This part closes the gear space on the knob side of a pasta machine, keeping flour out and grease in.

Datum: y from mid-depth, rearward; z from the worktop; x outward from the side plate's face.

- It fits in the plate's rim, which is 1.2 mm thick, 6.3 mm high (12.8 mm along the middle of the foot), with a 2.4 mm inner bend radius. The rim's outer corners (y, z, radius): (−36, 12, 6), (36, 12, 6), (29, 79, 20), (39, 110, 8), (21, 141, 6), (−57, 141, 9), (−80.5, 127.5, 9), (−80.5, 96.5, 9), (−62, 84, 9), (−30.5, 81, 8).
- A brace behind it has its face at x = 14.8, with an M2 thread at z = 134.5.
- Passing through: shaft 6.9 mm at z = 112.5, stop pin 5 mm at 122.2, index pin 2 mm at 128. These and the thread lie at y = −8, and may sit 0.4 mm off.
- Two nuts, 7.9 mm wide, stand at x = 6.8, y = ±20, up to z = 15.2.
- A knob rests on it with 12 N.
- 50,000 a year.

A shallow lid in a rim is a drawing job: 0.6 mm DC01 steel, blanked, drawn, trimmed, pierced and chromed.

The wall follows the rim's inside with 0.3 mm of play. It is 12.9 mm deep, so it laps the rim by 3.8 mm and ends just short of the plate's bend radius. The face lies directly on the brace, which backs it against the knob's 12 N. One M2 screw into the brace holds it, while the rim locates it all round.

The holes are 8.5 mm for the shaft, 6 and 3 mm for the pins and 2.8 mm for the screw. Each leaves at least 0.4 mm all round, so the brace can sit off nominal. At the foot, the bottom wall would strike the two nuts, so it is cut away over 52 mm.

The front edge has a 3.5 mm radius for drawing. The face steps back 1 mm between head and leg.

The part in FreeCAD (millimetres):

```python
"""Knob-side cover. The head's outer face lies on x = 0, which is 15.4 mm out from the side plate's face, and x runs inward, toward the plate; y and z are the brief's."""

from math import atan, sin, tan

import FreeCAD as App
import Part
from FreeCAD import Vector

KNOB_Y, AXIS_Z = -8, 112.5
BASE_Z = 12
TRIM_STOCK = 2  # a drawn shell runs this far past its trimmed edge
OUTLINE = [(-36, BASE_Z, 6), (36, BASE_Z, 6), (29, 79, 20), (39, 110, 8), (21, 141, 6),
           (-57, 141, 9), (-80.5, 127.5, 9), (-80.5, 96.5, 9), (-62, 84, 9), (-30.5, 81, 8)]
PLATE_T = 1.2
COVER_T, COVER_EDGE, COVER_PLAY, COVER_H = 0.6, 3.5, 0.3, 12.9
STEP_Z, STEP_H, STEP_L, STEP_R = 71, 1, 4, 6
NOTCH_W, NOTCH_H = 52, 2.3  # clears the foot's nuts
PIVOT_D = 7
POINTER_R = 22
INDEX_R = 15.5
PIN_D = 2
STOP_R = 9.7
STOP_D = 5


def rounded(corners):
    """A face bounded by corners (point, radius)."""
    bends = []
    for i, (point, radius) in enumerate(corners):
        back = (corners[i - 1][0] - point).normalize()
        ahead = (corners[(i + 1) % len(corners)][0] - point).normalize()
        half = back.getAngle(ahead) / 2
        start = point + back * (radius / tan(half))
        middle = point + (back + ahead).normalize() * (radius / sin(half) - radius)
        end = point + ahead * (radius / tan(half))
        bends.append((start, middle, end, radius))

    edges = []
    for i, (start, middle, end, radius) in enumerate(bends):
        edges.append(Part.LineSegment(bends[i - 1][2], start).toShape())
        if radius:
            edges.append(Part.Arc(start, middle, end).toShape())
    return Part.Face(Part.Wire(edges))


def cover_form(inset=0):
    """The cover as a solid block: the head's face on x = 0, the walls toward +x."""
    lean = inset * tan(atan(STEP_H / STEP_L) / 2)
    outline = rounded([(Vector(0, y, z), r) for y, z, r in OUTLINE])
    outline = outline.makeOffset2D(-(PLATE_T + COVER_PLAY + inset))
    profile = [(-1, 0, 0), (-1, 150, 0), (inset, 150, 0), (inset, STEP_Z + STEP_L / 2 + lean, STEP_R - inset),
               (inset + STEP_H, STEP_Z - STEP_L / 2 + lean, STEP_R + inset), (inset + STEP_H, 0, 0)]
    step = rounded([(Vector(x, -100, z), r) for x, z, r in profile])

    def on_rim(edge):
        """An edge around the front, not one that runs across it at the step."""
        box = edge.BoundBox
        across = abs(edge.CenterOfMass.z - STEP_Z) < STEP_L and box.YLength > COVER_H
        return box.XMax < COVER_H / 2 and not across

    form = outline.extrude(Vector(COVER_H + TRIM_STOCK, 0, 0)).cut(step.extrude(Vector(0, 200, 0)))
    return form.makeFillet(COVER_EDGE - inset, [edge for edge in form.Edges if on_rim(edge)])


KNOB_COVER_HOLES = [(KNOB_Y, AXIS_Z, PIVOT_D + 1.5), (KNOB_Y, AXIS_Z + INDEX_R, PIN_D + 1), (KNOB_Y, AXIS_Z + STOP_R, STOP_D + 1), (KNOB_Y, AXIS_Z + POINTER_R, 2.8)]


def cover(holes):
    trim = Part.makeBox(2 * TRIM_STOCK, 400, 400, Vector(COVER_H, -200, -200))
    notch = Part.makeBox(2 * COVER_H, NOTCH_W, NOTCH_H, Vector(-COVER_H, -NOTCH_W / 2, BASE_Z))
    shell = cover_form().cut(cover_form(COVER_T)).cut(trim).cut(notch)
    for y, z, d in holes:
        shell = shell.cut(Part.makeCylinder(d / 2, 3, Vector(0, y, z), Vector(1, 0, 0)))
    return shell


result = cover(KNOB_COVER_HOLES)
Part.show(result)
```
